A ring must join each end of an air cylinder's barrel to its block, airtight, and hold the rubber end stop. The same ring serves both ends. Four such barrels, equal in length within 0.02 mm, are clamped side by side between the same two blocks.

From the barrel's end face:
- Barrel: bore 16 mm, outside 17.46, mouth widened to 16.8 over the first 1.1 mm. Seal in the bore: O-ring 14 x 1.
- Block: seat 17.6 mm across, its floor 0.8 mm behind the barrel's end. In the floor is a gland 15.8 mm across and 1.1 deep for a 13 x 1.5 O-ring.
- Rubber stop: 12.2 mm outside, 8 inside, 4.5 high, with a bead 12.8 across and 1.6 high at its foot. Its face stands 5.4 mm inside the barrel.
- Air comes around a 5.97 mm rod at the front, and through a 2.5 mm hole 4.25 mm off centre at the rear.

Clamping 1.2 kN, stop load 0.85 kN, 10 bar, 100 °C. Yearly need: 1,600.

Everything here is round and concentric, so the ring is turned from 6061 bar. Spigot, flange and recess come from one chucking. A second one skims the seal face against a stop and holds the 0.8 mm flange within 0.01 mm, because its thickness adds to the clamped length.

The spigot is 15.95 mm across and 3.4 long. Its groove, 14.45 mm at the root, squeezes the 1 mm cord by 22%. It starts 1.1 mm from the barrel's end, just past the widened mouth.

The stop snaps into a recess 2.5 mm deep with an undercut for its bead, which leaves 0.8 mm of wall under the O-ring groove. Behind the flange a nose of 11.6 mm forms the inner wall of the face seal's gland.

The 8 mm throat leaves 1 mm around the rod. It widens to 9.8 mm at the back to catch the air from the off-centre hole.

The part in FreeCAD (millimetres):

```python
"""End ring. Seals a barrel end to its block and carries the buffer. z = 0 faces the piston; the barrel's end face lies at z = 3.4."""

import FreeCAD as App
import Part
from FreeCAD import Vector

EDGE, LEAD_IN = 0.2, 0.3  # broken edges; chamfers of seats and spigots
SPIGOT_D, SPIGOT_L = 15.95, 3.4
FLANGE_D, FLANGE_T = 17.55, 0.8  # within 0.01; it lies between the barrel's rim and the seat's floor
NOSE_D, NOSE_L, FUNNEL_D, THROAT_D = 11.6, 1, 9.8, 8
ORING_GROOVE_D = 14.45
ORING_GROOVE_AT = 0.8
ORING_GROOVE_L = 1.5
RECESS_D, RECESS_DEPTH = 12.2, 2.5
UNDERCUT_D, UNDERCUT_L = 12.8, 1.6
RING_L = SPIGOT_L + FLANGE_T

end = RING_L + NOSE_L
spigot = Part.makeCylinder(SPIGOT_D / 2, SPIGOT_L)
spigot = spigot.makeChamfer(LEAD_IN, [e for e in spigot.Edges if abs(e.CenterOfMass.z) < 1e-4])
flange = Part.makeCylinder(FLANGE_D / 2, FLANGE_T, Vector(0, 0, SPIGOT_L))
# the inner wall of the face seal's gland
nose = Part.makeCylinder(NOSE_D / 2, NOSE_L, Vector(0, 0, RING_L))
nose = nose.makeChamfer(EDGE, [e for e in nose.Edges if abs(e.CenterOfMass.z - end) < 1e-4])
ring = spigot.fuse(flange).fuse(nose).removeSplitter()

# O-ring groove
groove_at = Vector(0, 0, ORING_GROOVE_AT)
groove = Part.makeCylinder(SPIGOT_D, ORING_GROOVE_L, groove_at)
groove = groove.cut(Part.makeCylinder(ORING_GROOVE_D / 2, ORING_GROOVE_L, groove_at))
ring = ring.cut(groove)

ring = ring.cut(Part.makeCylinder(THROAT_D / 2, end))
ring = ring.cut(Part.makeCylinder(RECESS_D / 2, RECESS_DEPTH))
ring = ring.cut(Part.makeCone(RECESS_D / 2 + LEAD_IN, RECESS_D / 2, LEAD_IN))
ring = ring.cut(Part.makeCylinder(UNDERCUT_D / 2, UNDERCUT_L, Vector(0, 0, RECESS_DEPTH - UNDERCUT_L)))
# gathers the air from the block's drilling
funnel_l = (FUNNEL_D - THROAT_D) / 2
ring = ring.cut(Part.makeCone(THROAT_D / 2, FUNNEL_D / 2, funnel_l, Vector(0, 0, end - funnel_l)))

result = ring.removeSplitter()
Part.show(result)
```
